A manipulator's tool hangs from its forearm on a vertical spindle. Design the fixed housing round that spindle. Depths are measured down from its mounting face.

- Above: a 190 mm flange with six M10 threads on a 166 mm circle and a 99.9 mm spigot, 4 mm high.
- Taper roller outer rings: 80 mm diameter, seated on a shoulder at 42 mm from above; 95 mm diameter, seated on a shoulder at 92 mm from below.
- Lip seal, 100 mm outside, at 117 to 127 mm. The spindle's rotating flange starts at 129 mm.
- The bearing nut is set from above with a 79.5 mm socket, and its washer tabs are bent with a punch.
- A parking brake pushes inward with 855 N at 74.5 mm depth. Its lining is a ring, 33 mm outside and 17 mm inside, waiting 77 mm from the axis; friction 0.8. At least 45 N·m is wanted.
- Hanging load 970 N with 304 N·m.
- Regreased at each service; 60 a year.

One turned piece keeps both bearing seats, the seal seat and the spigot bore on one axis. I take S355 hollow bar, since most of the middle is air, and grind the cup seats last.

The top bore is 100 mm. It takes the socket with room for a punch, and its mouth also centres the housing on the spigot. The cup seats are 0.03 mm under size, for a press fit. The body is 124 mm outside, which leaves 12 mm of wall round the seal.

The brake needs a radius of 45 / (855 x 0.8) = 66 mm. Two rims of 148 mm diameter give 51 N·m and leave the lining 3 mm of travel. Each is 7 mm wide, and the 13 mm gap between them faces the hole in the lining.

The 190 mm flange is 12 mm thick with six 11 mm holes. Bending and weight pull about 1.4 kN on the worst M10. An M6 grease hole enters between the bearings.

CAD program (CadQuery, mm):

```python
"""Swivel housing."""

import math
import cadquery as cq

CLEAR = {4: 4.5, 5: 5.5, 6: 6.6, 8: 9, 10: 11, 12: 13.5, 16: 17.5}  # ISO 273 medium
CORE = {4: 3.3, 5: 4.2, 6: 5, 8: 6.8, 10: 8.5, 12: 10.2, 16: 14}
ARM_BIG = dict(bore=60, od=95, width=23, cup=17.5)  # 32012
ARM_SMALL = dict(bore=50, od=80, width=20, cup=15.5)  # 32010
ARM_SEAL = dict(shaft=75, od=100, width=10)
SEAL_GAP = 2
LEAD = 0.5
SEAT = 0.03
NUT_ROOM = 100  # counterbore round a KM10 nut, for its 79.5 mm socket and a punch under the tabs
GREASE_TAP = 8
GREASE_ANGLE = 90
SWIVEL_GREASE_Z = -51
SWIVEL_FLANGE_D, SWIVEL_FLANGE_T, SWIVEL_PCD, SWIVEL_BOLTS = 190, 12, 166, 6
SWIVEL_D, SWIVEL_H, RING_D, RING_T, RING_ZS = 124, 127, 148, 7, (61, 81)
SWIVEL_SPAN = 50


def polar(r, angle):
    return r * math.cos(math.radians(angle)), r * math.sin(math.radians(angle))


def bolt_circle(pcd, count, start=0):
    return [polar(pcd / 2, start + 360 * k / count) for k in range(count)]


def seat(bearing):
    return bearing["od"] - SEAT


def half_section(*corners):
    """What a turned piece is revolved from: corners are (diameter, z) or (diameter, z, chamfer)."""
    points = []
    for k, (d, z, *size) in enumerate(corners):
        if not size:
            points.append((d / 2, z))
            continue
        corner = cq.Vector(d / 2, z, 0)
        for other in (corners[k - 1], corners[(k + 1) % len(corners)]):
            way = (cq.Vector(other[0] / 2, other[1], 0) - corner).normalized()
            end = corner + way * size[0]
            points.append((end.x, end.y))
    return cq.Workplane("XZ").polyline(points).close()


def sink(point, way, d, depth):
    """A flat-bottomed hole from point along way, as a tool to cut with."""
    return cq.Workplane(cq.Plane(origin=point, normal=way)).circle(d / 2).extrude(depth)


def grease_hole(od, z, angle):
    """M6 for a nipple, and its core hole on into the bore."""
    core = sink((0, 0, z), (*polar(1, angle), 0), CORE[6], od)
    return core.union(sink((*polar(od / 2, angle), z), (*polar(-1, angle), 0), 6, GREASE_TAP))


def arm_bore(bottom, top, span):
    """Room for the nut, both cup seats and the seal seat, from the top down."""
    seal = bottom + ARM_SEAL["width"]
    cup = seal + SEAL_GAP + ARM_BIG["width"]
    floor = cup + span + ARM_SMALL["cup"] + 1
    shoulder_small, shoulder_big = ARM_SMALL["od"] - 8, ARM_BIG["od"] - 9
    return ((NUT_ROOM, top, 1), (NUT_ROOM, floor), (seat(ARM_SMALL), floor, 1),
            (seat(ARM_SMALL), cup + span), (shoulder_small, cup + span), (shoulder_small, cup + 16), (shoulder_big, cup + 6), (shoulder_big, cup),
            (seat(ARM_BIG), cup), (seat(ARM_BIG), seal, LEAD), (ARM_SEAL["od"], seal), (ARM_SEAL["od"], bottom, 1))


SWIVEL_SCREWS = bolt_circle(SWIVEL_PCD, SWIVEL_BOLTS, 30)

rings = [corner for z in RING_ZS[::-1] for corner in ((SWIVEL_D, -z - RING_T), (RING_D, -z - RING_T), (RING_D, -z), (SWIVEL_D, -z))]
housing = (
    half_section((SWIVEL_D, -SWIVEL_H, 1), *rings, (SWIVEL_D, -SWIVEL_FLANGE_T), (SWIVEL_FLANGE_D, -SWIVEL_FLANGE_T, 1), (SWIVEL_FLANGE_D, 0, 1),
                 *arm_bore(-SWIVEL_H, 0, SWIVEL_SPAN))
    .revolve(360, (0, 0, 0), (0, 1, 0))
    .faces(">Z").workplane(origin=(0, 0, 0))
    .pushPoints(SWIVEL_SCREWS).hole(CLEAR[10])
    .cut(grease_hole(SWIVEL_D, SWIVEL_GREASE_Z, GREASE_ANGLE))
)

result = housing
```
